- Turns a hand's squeeze into a push on a drive plate under the clamp's bar. 300,000 a year, used in sawdust.
- Datum: bar axis, mid-housing; X rearward, Y up; mm.
- Pivot: 4 mm pin across at (−5.5, −10.5), between faces 18 apart.
- Bar: 5 thick, lower edge at Y −7.5, passing over the pin.
- Drive plate: 19 wide, front face at X 0.5, ends at Y −26.5. Push it about 6 rearward, at least 17 below the bar's axis.
- Rest stop: housing edge from (−18, −15) to (−20.5, −19).
- Handle: a 3.5 thick fin, front edge at X −3.5 down to Y −40, then sloping back to X 11.5 at Y −55.5. After a 28° swing its edge at (4, −100) is the end stop.
- Fingers: 250 N at Y −65; the palm is at X 28.5 and the open grip at most 75.

The push must come from a short arm and the fingers need a long one. The nose is a 14 mm radius centred 11 mm below the pivot, so it touches the plate 21.5 mm below the bar's axis. With the fingers 54.5 mm below the pivot the ratio is about 5, and 28 degrees moves the nose 6.1 mm.

I mould it in PA6-GF30, pulled front to rear. That gives a channel open to the rear, with 2.8 mm walls, which closes over the handle's fin. A cross rib low in the channel meets the fin and ends the stroke.

Two inner ribs thicken the head and nose to nearly 6 mm a side. They leave a 5.4 mm gap, so the head straddles the bar's lower edge.

The finger face leans forward 26 degrees below its knee, and the open grip is about 63 mm at Y −65. The shallow grip grooves run along the pull, so they need no slides.

CAD program (FreeCAD, mm):

```python
"""Trigger."""

import FreeCAD as App
import Part
from FreeCAD import Vector
from math import acos, atan2, cos, hypot, pi, radians, sin, tan

DRAFT = 1
SLIDE_DRAFT = 0.5
TRIGGER_W, TRIGGER_FACE_W, TRIGGER_BEVEL, TRIGGER_RIM = 17, 9, 3.5, 0.3
TRIGGER_WALL = 2.8
TRIGGER_X, TRIGGER_KNEE, TRIGGER_RAKE, TRIGGER_R = -21.5, -38.5, 26, 40
TRIGGER_REAR = [(-4, -30, 0), (-4.5, -41, 20), (-3, -52.5, 8), (-30.5, -100, 3)]
TRIGGER_TOE = [(-54, -95.5), (-46, -99.5, 5)]
SHOULDER = [(-10.5, -3), (-23, -23)]  # lies against the housing at rest
BORDER, GROOVE_MARGIN = 2.5, 5.5  # from the rear edge: the raised rim, and where the grooves end
FORK_W, FORK_Y, FORK_R = 5, -29.5, 2.3
GROOVES, GROOVE_TOP, GROOVE_PITCH, GROOVE_W, GROOVE_DEPTH = 22, -28, 3.1, 0.9, 0.4
PIVOT = (-5.5, -10.5)
PIVOT_D = 4
HEAD_R = 5.5
ARM = 11
NOSE_R = 14
NOSE_RIB_Y, NOSE_RIB_H, NOSE_RIB_GAP = -22, 37, 5.4  # two inner ribs widen nose and head, and brace the fork
STOP_RIB = [(-52, -92.3), (-38.4, -92.5), (-40.2, -95.5), (-52, -95.7)]  # meets the fin, so the grip can't pinch
PLATE_X = 0.5
NOSE = (PLATE_X - NOSE_R, PIVOT[1] - ARM)


def outline(points, radius=0):
    """A closed side view. A corner is (x, y), rounded by radius, or (x, y, its own radius)."""
    corners = [Vector(p[0], p[1], 0) for p in points]
    radii = [p[2] if len(p) > 2 else radius for p in points]
    turns = []
    for i, (corner, r) in enumerate(zip(corners, radii)):
        back = (corners[i - 1] - corner).normalize()
        ahead = (corners[(i + 1) % len(corners)] - corner).normalize()
        half = back.getAngle(ahead) / 2
        start = corner + back * (r / tan(half))
        middle = corner
        if r:
            middle = corner + (back + ahead).normalize() * (r / sin(half) - r)
        end = corner + ahead * (r / tan(half))
        turns.append((start, middle, end))
    edges = []
    for i, (start, middle, end) in enumerate(turns):
        edges.append(Part.LineSegment(turns[i - 1][2], start).toShape())
        if radii[i]:
            edges.append(Part.Arc(start, middle, end).toShape())
    return Part.Wire(edges)


def slab(wire):
    """A side view made solid, well past both flanks."""
    face = Part.Face(wire)
    face.translate(Vector(0, 0, -TRIGGER_W))
    return face.extrude(Vector(0, 0, 2 * TRIGGER_W))


def trigger_skin(depth):
    """The trigger's bevelled section, so far under its flanks, swept down the finger face."""
    rake = radians(TRIGGER_RAKE)
    bend = TRIGGER_R * tan(rake / 2)
    top = Vector(TRIGGER_X, 5, 0)
    bend_start = Vector(TRIGGER_X, TRIGGER_KNEE + bend, 0)
    bend_middle = bend_start + Vector(cos(rake / 2) - 1, -sin(rake / 2), 0) * TRIGGER_R
    bend_end = Vector(TRIGGER_X - bend * sin(rake), TRIGGER_KNEE - bend * cos(rake), 0)
    bottom = Vector(TRIGGER_X - 85 * sin(rake), TRIGGER_KNEE - 85 * cos(rake), 0)
    path = Part.Wire([
        Part.LineSegment(top, bend_start).toShape(),
        Part.Arc(bend_start, bend_middle, bend_end).toShape(),
        Part.LineSegment(bend_end, bottom).toShape(),
    ])
    side, face = TRIGGER_W / 2 - depth, TRIGGER_FACE_W / 2 - 0.4 * depth
    half = [(depth, face, 3), (TRIGGER_BEVEL + 0.5 * depth, side, 1.5), (40, side + 36 * tan(radians(DRAFT)), 0)]
    section = outline(half + [(u, -v, r) for u, v, r in half[::-1]])
    section.Placement = App.Placement(top, App.Rotation(Vector(1, 0, 0), 90))
    return path.makePipeShell([section], True, False)


def trigger_channel():
    """The room inside the trigger, less its ribs."""
    length = PLATE_X - TRIGGER_X + 1
    h, w = NOSE_RIB_H / 2, TRIGGER_W / 4
    slope = length * tan(radians(DRAFT))
    nose_ribs = []
    for side in (-1, 1):
        rib = Part.makeWedge(-h, 0, -w, slope - w, slope - h, h, length, w, w - slope, h - slope)
        rib.Placement = App.Placement(
            Vector(TRIGGER_X, NOSE_RIB_Y, side * (NOSE_RIB_GAP + TRIGGER_W / 2) / 2),
            App.Rotation(Vector(0, 0, 1), -90),
        )
        nose_ribs.append(rib)
    stop_rib = slab(outline(STOP_RIB, 0.5))
    return trigger_skin(TRIGGER_WALL).cut(nose_ribs[0]).cut(nose_ribs[1]).cut(stop_rib)


def trigger_profile():
    """The head round the pivot, the nose that pushes the plate's foot, and the grip."""
    dx, dy = PIVOT[0] - NOSE[0], PIVOT[1] - NOSE[1]
    along, spread = atan2(dy, dx), acos((NOSE_R - HEAD_R) / hypot(dx, dy))

    def rim(center, r, angle):
        return Vector(center[0] + r * cos(angle), center[1] + r * sin(angle), 0)

    head_start, head_end = rim(PIVOT, HEAD_R, along - spread), rim(PIVOT, HEAD_R, along + spread)
    nose_start, nose_end = rim(NOSE, NOSE_R, along + spread), rim(NOSE, NOSE_R, along - spread)
    head = Part.Wire([
        Part.Arc(head_start, rim(PIVOT, HEAD_R, along), head_end).toShape(),
        Part.LineSegment(head_end, nose_start).toShape(),
        Part.Arc(nose_start, rim(NOSE, NOSE_R, along + pi), nose_end).toShape(),
        Part.LineSegment(nose_end, head_start).toShape(),
    ])
    grip = outline([SHOULDER[1], (-30, -35), *TRIGGER_TOE, *TRIGGER_REAR[::-1], PIVOT])
    housing = outline([*SHOULDER, (-30, -35), (-35, -10)])
    return slab(head).fuse(slab(grip)).cut(slab(housing)).removeSplitter()


rake = tan(radians(TRIGGER_RAKE))
groove_tip = GROOVE_W / 2 - 30 * tan(radians(SLIDE_DRAFT))
grooves = []
for k in range(GROOVES):
    y = GROOVE_TOP - k * GROOVE_PITCH
    x = TRIGGER_X - 2 + min(0, y - TRIGGER_KNEE) * rake
    grooves.append(slab(outline([
        (x, y - GROOVE_W / 2), (x + 30, y - groove_tip), (x + 30, y + groove_tip), (x, y + GROOVE_W / 2),
    ])))
ends = [(x - GROOVE_MARGIN, y, r) for x, y, r in TRIGGER_REAR]
grooves = (
    Part.makeCompound(grooves)
    .common(slab(outline(ends + [(-70, -100), (-70, -20), (ends[0][0], -20)])))
    .cut(trigger_skin(GROOVE_DEPTH))
)

border = [(x - BORDER, y, r) for x, y, r in TRIGGER_REAR[:-1]] + [(-36, -105), (-20, -105), (10, -53), (10, -25)]

fork_ends = []
for depth in (0, 2 * TRIGGER_WALL):
    grow = depth * tan(radians(DRAFT))
    w, h = FORK_W / 2 + grow, 15 + grow
    fork_end = outline([(-w, -h), (w, -h), (w, h), (-w, h)], FORK_R + grow)
    fork_end.translate(Vector(0, 0, depth))
    fork_ends.append(fork_end)
fork = Part.makeLoft(fork_ends, True, True)
fork.Placement = App.Placement(
    Vector(TRIGGER_X + TRIGGER_WALL + 0.5, FORK_Y + 15, 0), App.Rotation(Vector(0, 1, 0), -90)
)
pivot_hole = Part.makeCylinder(PIVOT_D / 2 + 0.1, 2 * TRIGGER_W, Vector(PIVOT[0], PIVOT[1], -TRIGGER_W))

result = (
    slab(outline(border))
    .common(trigger_skin(-TRIGGER_RIM))
    .fuse(trigger_skin(0))
    .removeSplitter()
    .common(trigger_profile())
    .cut(trigger_channel())
    .cut(grooves)
    .cut(fork)
    .cut(pivot_hole)
    .removeSplitter()
)
Part.show(result)
```
